Tyre for a small skid-steering robot on dry indoor floors. It carries 2.1 N, scrubs sideways whenever the robot turns, and passes up to 0.12 N m. It is also the bumper when the robot meets a wall. 80,000 a year.

Datum is the wheel's axis at mid-width. The axle runs 33.5 mm above the floor. The rim is a plain drum, 52 mm in diameter and 25.2 mm wide. Two ridges run round it, 1 mm high, from 8.9 to 10.2 mm on either side of the middle. Outboard of them the drum is plain to its rounded edges. The tyre must hold itself on the rim, go on by hand and protect the rim's sides. Screw heads inboard of the wheel start 14.7 mm from the middle.

Grip, soft contact with walls and a stretch fit all point to rubber; natural rubber stretches far without tearing.

The tyre is hollow: a 2 mm tread arches over the drum and stands on a bead at each side. It can give by several millimetres when it meets a wall. The beads sit outboard of the ridges, which keep them from creeping inward. Moulded to 50.4 mm, they are 3% under the drum and grip by their own tension. Fitting stretches them 7% over a ridge.

The outside is 67 mm, to suit the axle's height, and 25.5 mm wide, just over the rim. The tread drops 2.1 mm from middle to shoulder, so the load runs down the middle even if the wheel leans a little. Five ring grooves and 46 curved cross grooves, up to about 0.7 mm deep, leave about 1.3 mm of tread.

The hollow forms on a 63 mm core, and the beads stretch by 25% when the tyre is stripped off.

The model, in CadQuery:

```python
"""Tyre."""

import cadquery as cq

TYRE_D, TYRE_W, CROWN_DROP, SHOULDER_Z, SHOULDER_R = 67, 25.5, 2.1, 12.2, 1.2
TYRE_WALL, BEAD_Z = 2, 10.2
RING_GROOVES = (-7.8, -3.6, 0, 3.6, 7.8)
GROOVE_W, GROOVE_DEPTH, CROSS_GROOVES, CROSS_DEPTH, CROSS_SWEEP = 0.7, 0.65, 46, 0.55, 2.7
RIM_D = 52
RIM_W = 25.2
BEAD_GRIP = 1.6  # the beads are moulded 3% under the rim, and stretch onto it


def crown_radius(z):
    """The tread's radius at z: it is crowned by one arc from shoulder to shoulder."""
    arc = SHOULDER_Z**2 / (2 * CROWN_DROP) + CROWN_DROP / 2
    return TYRE_D / 2 - arc + (arc**2 - z**2) ** 0.5


bead, wall = (RIM_D - BEAD_GRIP) / 2, RIM_W / 2 - 0.2

# one S-shaped cross groove, as deep under the crown everywhere
outline = cq.Sketch()
for shift in (-GROOVE_W / 2, GROOVE_W / 2):
    for side in (-1, 1):
        outline.edge(
            cq.Edge.makeTangentArc(
                cq.Vector(shift - side * CROSS_SWEEP, side * (TYRE_W / 2 + 0.5), 0),
                cq.Vector(0, -side, 0),
                cq.Vector(shift, 0, 0),
            )
        )
for side in (-1, 1):
    outline.segment(*[(shift - side * CROSS_SWEEP, side * (TYRE_W / 2 + 0.5)) for shift in (-GROOVE_W / 2, GROOVE_W / 2)])
outline.assemble()

floor = [(crown_radius(z) - CROSS_DEPTH, z) for z in (-TYRE_W / 2 - 1, 0, TYRE_W / 2 + 1)]
band = (
    cq.Workplane("XZ")
    .moveTo(*floor[0])
    .threePointArc(floor[1], floor[2])
    .lineTo(TYRE_D, TYRE_W / 2 + 1)
    .lineTo(TYRE_D, -TYRE_W / 2 - 1)
    .close()
    .revolve(40, (0, 0, 0), (0, 1, 0))
    .rotate((0, 0, 0), (0, 0, 1), -20)
)
groove = (
    cq.Workplane("YZ", origin=(bead, 0, 0))
    .placeSketch(outline)
    .extrude(TYRE_D / 2 - bead + 1)
    .intersect(band)
)

shoulder = crown_radius(SHOULDER_Z)
section = (
    cq.Sketch()
    .arc(*[(crown_radius(z), z) for z in (-SHOULDER_Z, 0, SHOULDER_Z)])
    .arc(*[(crown_radius(z) - TYRE_WALL, z) for z in (-BEAD_Z, 0, BEAD_Z)])
)
for side in (-1, 1):
    section.arc((shoulder, side * SHOULDER_Z), ((shoulder + bead) / 2, side * TYRE_W / 2), (bead, side * wall))
    section.segment((bead, side * wall), (bead, side * BEAD_Z))
    section.segment((bead, side * BEAD_Z), (crown_radius(BEAD_Z) - TYRE_WALL, side * BEAD_Z))
section = (
    section.assemble()
    .reset()
    .vertices(">X")
    .fillet(SHOULDER_R)
    .reset()
    .push([(crown_radius(z), z) for z in RING_GROOVES])
    .rect(2 * GROOVE_DEPTH, GROOVE_W, mode="s")
    .reset()
)

tyre = cq.Workplane("XZ").placeSketch(section).revolve(360, (0, 0, 0), (0, 1, 0))
cross_grooves = (
    cq.Workplane("XY")
    .polarArray(0, 0, 360, CROSS_GROOVES)
    .eachpoint(lambda loc: groove.val().moved(loc))
)

result = tyre.cut(cross_grooves)
```
